The first reduction in a grinder's table gearbox needs its large wheel. A 3 kW motor at 1,730 rpm drives it through a 22-tooth pinion of module 2.5, 130 mm from the wheel's axis.

Take the end face of the neighbouring gear hub on the same shaft as zero. The motor's pinion covers −2 to 24 mm. At 26 mm stands the inner ring of a ball bearing; touch it only inside 40 mm diameter, because its outer ring and the housing wall lie in the same plane and do not turn. The wheel fills the space between hub and bearing. Its shaft is 30 mm, with an 8 mm key that reaches from the hub to 24 mm.

The gearbox is an oil bath and runs two shifts. Yearly need: 25.

Centres of 130 mm at module 2.5 mean 104 teeth in all, so this wheel has 82 and turns at 464 rpm. Its torque is 16.6 × 82 / 22 = 62 N m.

The toothed rim is 22 mm wide and lies wholly within the pinion's face. The tooth force is only 0.6 kN, about 25 MPa at the root. Strength is no issue, so the body stays a plain disc without a machined web. I still harden the teeth of the 42CrMo4 blank, for wear over long running.

A nose of 40 mm diameter and 4 mm length reaches the bearing. It presses on the inner ring alone and keeps the 210 mm disc 4 mm off the housing wall.

The key is the most loaded place: 62 / 0.015 = 4.1 kN on about 20 × 3 mm gives 69 MPa, which is moderate. The wheel is turned, broached and hobbed; the bore is ground after hardening.

The part in FreeCAD (millimetres):

```python
"""Input gear, about the layshaft's axis, which runs along X. The hub's end face, the brief's zero, lies at X = 2076."""

import math
import FreeCAD as App
import Part
from FreeCAD import Vector

BULKHEAD = (1750, 1775)
BOX_M, INPUT_TEETH, INPUT_ANGLE = 2.5, (22, 82), -27  # motor pinion and layshaft gear; the motor lies behind and below the layshaft
LAY_NOSE_D = 40
INPUT_GEAR_X = (2076, 2098)
BOX_X = (BULKHEAD[1] + 20, 2102)
B7206 = (30, 62, 16)
RIGHT = Vector(1, 0, 0)

KEYS = {20: (6, 6, 3.5), 24: (8, 7, 4), 25: (8, 7, 4), 28: (8, 7, 4), 30: (8, 7, 4), 40: (12, 8, 5), 80: (22, 9, 5.5), 110: (28, 16, 10)}  # DIN 6885: wide, high, deep


def eased_bore(span, d, edge=1):
    """A bore with a lead-in at each end."""
    (start, end), r = span, d / 2
    profile = [(0, start), (r + edge, start), (r, start + edge), (r, end - edge), (r + edge, end), (0, end), (0, start)]
    face = Part.Face(Part.makePolygon([Vector(x, 0, radius) for radius, x in profile]))
    return face.revolve(Vector(0, 0, 0), RIGHT, 360)


def keyway(span, d):
    """Keys lie on top of level shafts."""
    wide, high, deep = KEYS[d]
    return Part.makeBox(span[1] - span[0], wide, high + 0.3, Vector(span[0], -wide / 2, d / 2 - deep))


def gear(module, teeth, span, phase=0, backlash=0.2):
    """Involute teeth of 20 degrees, the middle of one at the angle phase."""
    pitch = module * teeth / 2
    base, root, tip = pitch * math.cos(math.radians(20)), pitch - 1.25 * module, pitch + module

    def involute(r):
        a = math.acos(base / r)
        return math.tan(a) - a

    def spot(r, k, side):
        half = (math.pi * module / 2 - backlash) / (2 * pitch) + involute(pitch) - involute(r)
        angle = math.radians(phase + k * 360 / teeth) + side * half
        return Vector(span[0], r * math.cos(angle), r * math.sin(angle))

    def flank(k, side):
        curve = Part.BSplineCurve()
        curve.interpolate([spot(r, k, side) for r in radii])
        return curve.toShape()

    radii, edges = [root + (tip - root) * f for f in (0, 0.12, 0.35, 0.65, 1)], []
    for k in range(teeth):
        edges += [flank(k, -1),
                  Part.Arc(spot(tip, k, -1), spot(tip, k, 0), spot(tip, k, 1)).toShape(),
                  flank(k, 1),
                  Part.Arc(spot(root, k, 1), spot(root, k + 0.5, 0), spot(root, k + 1, -1)).toShape()]
    return Part.Face(Part.Wire(edges)).extrude(RIGHT * (span[1] - span[0]))


rim = gear(BOX_M, INPUT_TEETH[1], INPUT_GEAR_X, INPUT_ANGLE)
hub = Part.makeCylinder(LAY_NOSE_D / 2, BOX_X[1] - INPUT_GEAR_X[1], Vector(INPUT_GEAR_X[1], 0, 0), RIGHT)
wheel = rim.fuse(hub).removeSplitter()

ends = (INPUT_GEAR_X[0], BOX_X[1])
wheel = wheel.cut(eased_bore(ends, B7206[0], edge=1))
wheel = wheel.cut(keyway(ends, B7206[0]))

result = wheel.removeSplitter()
Part.show(result)
```
